- A wafer cassette stage has a tray that opens 35° by hand on a friction hinge and must stay at any angle. This washer keeps the hinge's rubbing bronze off the aluminium behind it. It serves in two places.
- Radii count from the hinge axis. The pivot is Ø6 mm. A dry bronze ring, Ø11 to Ø16 mm, rubs on the washer's outer face.
- The aluminium seats are small: on its nearest side one ends 5 mm from the axis, the other 5.5 mm. Both reach further where their pins stand.
- In each seat a Ø2.5 mm pin, 6 mm from the axis, stands 1.4 mm proud to stop the washer turning.
- The tray's floor passes 8.5 mm from the axis.
- Springs press with up to 930 N. Friction gives up to 1.25 N m, or 1.25 N m / 6 mm = 208 N at the pin.
- Filtered air; isopropanol and water are used nearby.
- 300 a year.

The washer has to give bronze a hard face to rub on and pass the torque to a pin. Aluminium would wear under that ring, so I use stainless 304, which also stands the wiping fluids. The disc is laser cut from cold-rolled sheet, whose flat faces serve as they are. Bore and notch are then milled in one set-up, and the washer is blackened.

- **Outside, Ø16 mm:** it backs the whole bronze ring and clears the tray's floor by 0.5 mm.
- **Thickness, 2 mm:** the ring overhangs both seats, so the washer must carry load past their edges. It also leaves the pin 0.6 mm below the rubbing face.
- **Bore, 6.03 mm:** the pivot alone centres the washer.
- **Notch, 2.53 mm wide and open at the rim:** it has 0.03 mm of play on the pin sideways, but 0.5 mm of float toward the axis, so pin and pivot don't fight over the position. 1.2 mm of steel remains between notch and bore.

The part in FreeCAD (millimetres):

```python
"""Wear washer. Keyed to the aluminium behind it, so that bronze rubs on steel only."""

import FreeCAD as App
import Part
from FreeCAD import Vector

PIVOT_D = 6
PIVOT_PLAY = 0.03
FRICTION_D = 16
WEAR_WASHER_T = 2
KEY_PIN_R = 6
DOWEL_PLAY = 0.03
DOWEL_FLOAT = 0.5
SMALL_DOWEL_D = 2.5
KEY_NOTCH = -FRICTION_D / 2, DOWEL_FLOAT - KEY_PIN_R, SMALL_DOWEL_D + DOWEL_PLAY  # x of its mouth and inner centre, width


def key_notch():
    mouth_x, turn_x, width = KEY_NOTCH
    r = width / 2
    slot = Part.Wire([
        Part.LineSegment(Vector(mouth_x, -r, 0), Vector(turn_x, -r, 0)).toShape(),
        Part.Arc(Vector(turn_x, -r, 0), Vector(turn_x + r, 0, 0), Vector(turn_x, r, 0)).toShape(),
        Part.LineSegment(Vector(turn_x, r, 0), Vector(mouth_x, r, 0)).toShape(),
        Part.Arc(Vector(mouth_x, r, 0), Vector(mouth_x - r, 0, 0), Vector(mouth_x, -r, 0)).toShape(),
    ])
    return Part.Face(slot)


def ring(bore, outside, height):
    return Part.makeCylinder(outside / 2, height).cut(Part.makeCylinder(bore / 2, height))


washer = ring(PIVOT_D + PIVOT_PLAY, FRICTION_D, WEAR_WASHER_T)
washer = washer.cut(key_notch().extrude(Vector(0, 0, WEAR_WASHER_T)))

result = washer
Part.show(result)
```
